Between its base and its deck a driverless vehicle narrows, so that safety scanners on two corners can see out. This cover closes one end of that waist. Measure from the vehicle's middle, x toward this end and y toward the scanner's side, which is on the right as one looks from the middle toward this end. The scanner's axis is at (502, 262), its head is 104 mm across, and it needs a free view over 270°, all but the quarter that faces the vehicle's middle. Posts 30 mm square stand at (465, -217), (465, 100) and (350, 217); the next cover meets this one at the middle of the last. Each post has an M4 thread for this cover: the first two 317 mm up in the middle of the face toward this end, the last at x 357, 301 mm up. The base's top plate ends 284 mm above the floor, the 2 mm sheet on it stops 1 mm outside this cover, and the deck begins at 388 mm. Two 3 mm sensor cables with plugs come out at y 40, 369 mm up. It carries no load, is wiped down in a cleanroom, and 400 are made a year.

The scanner's view decides the plan. The end face lies on the posts at x 480 to 482, 20 mm short of the scanner's axis, and the side face ends at y 234, 28 mm short. A square corner would come within 34 mm of the axis and hit the 52 mm radius of the head. I cut it off at 45°, which leaves 113 mm to the axis and 61 mm to the head.

With no load to carry, 2 mm 5052 sheet is stiff enough. It is laser-cut, bent twice by 45° and powder-coated. The height of 101 mm leaves 0.5 mm under the deck and 2.5 mm over the top plate, so that the lower edge lies 0.5 mm higher than the sheet beside it.

One M4 screw goes into each post. A slot of 32 x 14 mm with round ends takes the two cables and a rubber grommet.

CAD program (OpenSCAD, mm):

```openscad
// Waist end. The origin is on the floor under the vehicle's middle. This end lies toward -x, so the brief's x has the other sign here.

$fn = 96;
eps = 0.1;

SKIN = 2;
SEAM_GAP = 1;
SKIRT_TOP = 286;
WAIST_X = 480;
WAIST_Y = 232;
WAIST_SEAM_X = 350;
WAIST_CUT_Y = 122;
WAIST_SCREW_Z = 317;
SPACER = 30;
SPACER_STEP = 7;
DECK_T = 12;
DECK_TOP = 400;
DECK_Z = DECK_TOP - DECK_T;
TAB_STEP = 8;
WAIST_SLOT = [32, 14];
CLEAR_4 = 4.5;
WAIST_LEAD_Z = 369;

x = -WAIST_X - SKIN;
y = WAIST_Y + SKIN;
seam_x = -WAIST_SEAM_X - SEAM_GAP / 2;
end_y = 6 - WAIST_Y;


// Places children on the rear skin, with their z pointing out.
module rear(x, z, y) {
    translate([x, y, z]) rotate([90, 0, 180]) children();
}

// Places children on the left skin, with their z pointing out.
module left(y, z, x) {
    translate([x, y, z]) rotate([90, 0, -90]) children();
}

// The area inside the skin, inset by d, with corners of radius r. It runs past both ends of the sheet.
module inside(d, r, past = 20) {
    offset(r = r) offset(delta = -d - r)
        polygon([
            [seam_x + past, y],
            [x + y - WAIST_CUT_Y, y],
            [x, WAIST_CUT_Y],
            [x, end_y - past],
            [seam_x + past, end_y - past]
        ]);
}

// The section of the bent sheet, with inside radius SKIN.
module strip() {
    intersection() {
        difference() {
            inside(0, 2 * SKIN);
            inside(SKIN, SKIN);
        }
        translate([x - 1, end_y])
            square([seam_x - x + 1, y - end_y + 1]);
    }
}

module hole(d) {
    translate([0, 0, -SKIN - eps])
        cylinder(d = d, h = SKIN + 2 * eps);
}

// A slot of overall size w by h, with round ends.
module slot(w, h) {
    hull()
        for (side = [-1, 1])
            translate([side * (w - h) / 2, 0, 0]) hole(h);
}


difference() {
    translate([0, 0, SKIRT_TOP + 0.5])
        linear_extrude(height = DECK_Z - SKIRT_TOP - 1) strip();

    // End screws
    for (post_y = [SPACER / 2 - WAIST_Y, WAIST_CUT_Y - 22])
        left(post_y, WAIST_SCREW_Z, x) hole(CLEAR_4);
    rear(-WAIST_SEAM_X - SPACER_STEP, WAIST_SCREW_Z - 2 * TAB_STEP, y) hole(CLEAR_4);

    // Lead slot
    left(40, WAIST_LEAD_Z, x) slot(WAIST_SLOT[0], WAIST_SLOT[1]);
}
```
